- Carries the inner bearing of a cross shaft in a robot's wrist and sets the play between its pinion and a large wheel.
- Datum: floor of the housing bore, positive outward.
- Housing bore: 75 mm, 60 mm deep. Its axis lies 0.4 mm beside the shaft line, square to the line toward the wheel.
- Bearing: taper roller, 45 × 68 × 15, from 3 to 18 mm, fitted from outside.
- Wheel: axis 110 mm away, up to 195 mm across, face from 37 to 57 mm.
- Cover on the housing: 73 mm recess, 2 mm deep, holding the shaft's outer bearing, which must stay in line.
- Pinion up to 64 mm across.
- Setting range: ±0.1 mm in centre distance, then fixed for good.
- About 5 kN radial, in oil.
- 3,600 a year, two in each robot.

The bearing seat is turned about one axis and the outside, 74.96 mm, about another 0.4 mm away. Turning the sleeve by 15 degrees shifts the shaft 0.4 × sin 15° = 0.10 mm toward or away from the wheel, which changes the play by about 0.075 mm. Retaining compound then fixes it.

A spigot of 72.96 mm at the outer end is concentric with the bearing. It stands 1.8 mm into the cover's recess. The opening toward the wheel leaves only some 200 degrees of the spigot, which stops the cover after 0.02 mm toward the wheel, but only after 0.11 mm away from it, as much as the whole setting. So the cover must be pressed toward the wheel while its screws are tightened; then it and its bearing follow every setting to 0.02 mm.

The wheel reaches to 12.6 mm from the shaft line. The wall on that side is milled away from 6.5 mm outward, down to 35 mm above the floor, so the opening still clears the wheel at either end of the setting.

A 63 mm lip stops the bearing. The thinnest wall is 2.1 mm, at the spigot, hence steel: C45 tube, with seat and outside ground.

The model, in FreeCAD:

```python
"""Eccentric sleeve. The bearing's axis is z, positive outward; the floor of the housing bore lies at z = 37, and the wheel toward +x."""

import FreeCAD as App
import Part
from FreeCAD import Vector

FOREARM_L = 960  # here only a length that reaches well past both ends of the sleeve
PLAY = 0.04  # off a shaft or pilot that slides in
HOUSED = 0.02  # off a bearing's seat, which is warmed to take it: N7
LEAD = 0.5

B32909_D, B32909_WIDTH = 68, 15

CHEEK_Y = 97
WHEEL_Y = 74
MITRE_SEAT = 40
MITRE_END = MITRE_SEAT + B32909_WIDTH
CROSS_BORE, CROSS_THROW, CROSS_FLOOR, CROSS_SPIGOT, CROSS_SPIGOT_L = 75, 0.4, MITRE_SEAT - 3, 73, 2
CROSS_TOP = CHEEK_Y + CROSS_SPIGOT_L - 0.2
d = CROSS_BORE - PLAY
throw = CROSS_THROW

# The turned piece, with a lead-in on every edge that stands out
shoulder = CHEEK_Y - 1
r_body = (CROSS_BORE + 3 * CROSS_THROW) / 2
r_spigot = (CROSS_SPIGOT - PLAY) / 2
r_bore = 63 / 2
r_seat = (B32909_D - HOUSED) / 2
r_relief = (B32909_D + 0.8) / 2

profile = [
    (r_bore + LEAD, CROSS_FLOOR),
    (r_body - LEAD, CROSS_FLOOR),
    (r_body, CROSS_FLOOR + LEAD),
    (r_body, shoulder - LEAD),
    (r_body - LEAD, shoulder),
    (r_spigot, shoulder),
    (r_spigot, CROSS_TOP - LEAD),
    (r_spigot - LEAD, CROSS_TOP),
    (r_relief + LEAD, CROSS_TOP),
    (r_relief, CROSS_TOP - LEAD),
    (r_relief, MITRE_END),
    (r_seat, MITRE_END),
    (r_seat, MITRE_SEAT),
    (r_bore + LEAD, MITRE_SEAT),
    (r_bore, MITRE_SEAT - LEAD),
    (r_bore, CROSS_FLOOR + LEAD),
]
points = [Vector(r, 0, z) for r, z in profile]
section = Part.Face(Part.makePolygon(points + points[:1]))
part = section.revolve(Vector(0, 0, 0), Vector(0, 0, 1), 360)

# The outside runs eccentric to the bearing
part = part.common(Part.makeCylinder(d / 2, 2 * FOREARM_L, Vector(0, throw, -FOREARM_L)))

# open toward the wheel, for 15 degrees each way
slot_width, slot_depth = 33, CROSS_TOP - WHEEL_Y + 2
slot = Part.makeBox(slot_width, CROSS_BORE + slot_width, slot_depth + 1,
                    Vector(23 - slot_width / 2, -(CROSS_BORE + slot_width) / 2, CROSS_TOP - slot_depth))
part = part.cut(slot)

result = part.removeSplitter()
Part.show(result)
```
